- Rear half of a clamp that fixes an end-stop holder on a ball rail; 3,000 a year.
- Datum: rail's centre line (y, toward the jaw) and rail's seat (z).
- Rail: 24 wide, 8.5 high. Its flank has a 45-degree groove at z 5.5, 2.8 wide at the mouth and 1 deep.
- Holder: 47 long, upright mating face at y 4, from z 9 to 25.5. It has two M5 threads, 11.5 deep, 26 apart at z 15.
- Screws: M5 x 20, put in from behind, heads sunk.
- Beam's top: z 1.5.
- The stop's blow goes elsewhere; the clamp resists about 20 N m of tipping and must not slip off.

The jaw works as a lever. At its top a heel, from z 21 up, bears on the holder. At the bottom a claw sits in the rail's groove, and the screws pull between them. The heel's edge is 6 above the screws and the claw 9.5 below, so the claw gets 6 / 15.5, about 0.4 of their pull. Between heel and rail the face is set back 1.2, so the jaw cannot close on the holder there before the claw grips.

The claw matches the groove's 45-degree flanks and enters it by 0.7, clear of the floor. The rest of the jaw stays 0.5 off the rail and the beam.

That shape is the same along all 47 mm, so it is an extrusion in 6063-T6, faced to length, with two holes and anodised. Counterbores 8 deep bury the heads and leave 9.5 of each screw in the holder's thread.

CAD program (CadQuery, mm):

```python
"""Holder jaw. The rail's centre line lies at y 19 and its seat at z 52.5."""

import cadquery as cq

CLEAR = {3: 3.4, 4: 4.5, 5: 5.5}
CBORE = {3: 6, 4: 8, 5: 10}
HOLDER_L = 47
RAIL_Y = 19
DIE_R = 0.4  # corners of extruded sections
SEAT_Z = 52.5
RAIL_W, RAIL_H = 24, 8.5
TRACK_Z = 5.5
TRACK_MOUTH = 2.8
RAIL_TOP = SEAT_Z + RAIL_H
HOLDER_SEAM = 23
HOLDER_BACK = 41.5
HOLDER_BOTTOM, HOLDER_TOP = 54.5, 78
HOLDER_PLAY = 0.5  # round the rail
CLAW = 0.7  # into the rail's ball track
JAW_GAP, JAW_HEEL_Z = 1.2, 73.5
JAW_SCREW_PITCH = 26
JAW_SCREW_Z = 67.5
JAW_SINK = 8


def claw(side):
    """Outline up one flank of the rail, with the claw that bears in its ball track."""
    flank, z = RAIL_Y + side * (RAIL_W / 2 + HOLDER_PLAY), SEAT_Z + TRACK_Z
    tip = RAIL_Y + side * (RAIL_W / 2 - CLAW)
    root, nose = TRACK_MOUTH / 2 + HOLDER_PLAY, TRACK_MOUTH / 2 - CLAW
    return [(flank, HOLDER_BOTTOM), (flank, z - root), (tip, z - nose), (tip, z + nose), (flank, z + root), (flank, RAIL_TOP + HOLDER_PLAY)]


relief = HOLDER_SEAM + JAW_GAP
section = [
    (HOLDER_BACK, HOLDER_BOTTOM),
    (HOLDER_BACK, HOLDER_TOP),
    (HOLDER_SEAM, HOLDER_TOP),
    (HOLDER_SEAM, JAW_HEEL_Z),
    (relief, JAW_HEEL_Z),
    (relief, RAIL_TOP + HOLDER_PLAY),
    *claw(1)[::-1],
]

jaw = (
    cq.Workplane("YZ")
    .polyline(section)
    .close()
    .extrude(HOLDER_L / 2, both=True)
    .edges("|X")
    .filter(lambda e: any(abs(e.Center().y - y) < 1e-4 for y in (HOLDER_BACK, HOLDER_SEAM, relief)))
    .fillet(DIE_R)
)
jaw = (
    jaw.copyWorkplane(cq.Workplane("ZX", origin=(0, HOLDER_BACK, JAW_SCREW_Z)))
    .pushPoints([(0, -JAW_SCREW_PITCH / 2), (0, JAW_SCREW_PITCH / 2)])
    .cboreHole(CLEAR[5], CBORE[5], JAW_SINK)
)

result = jaw
```
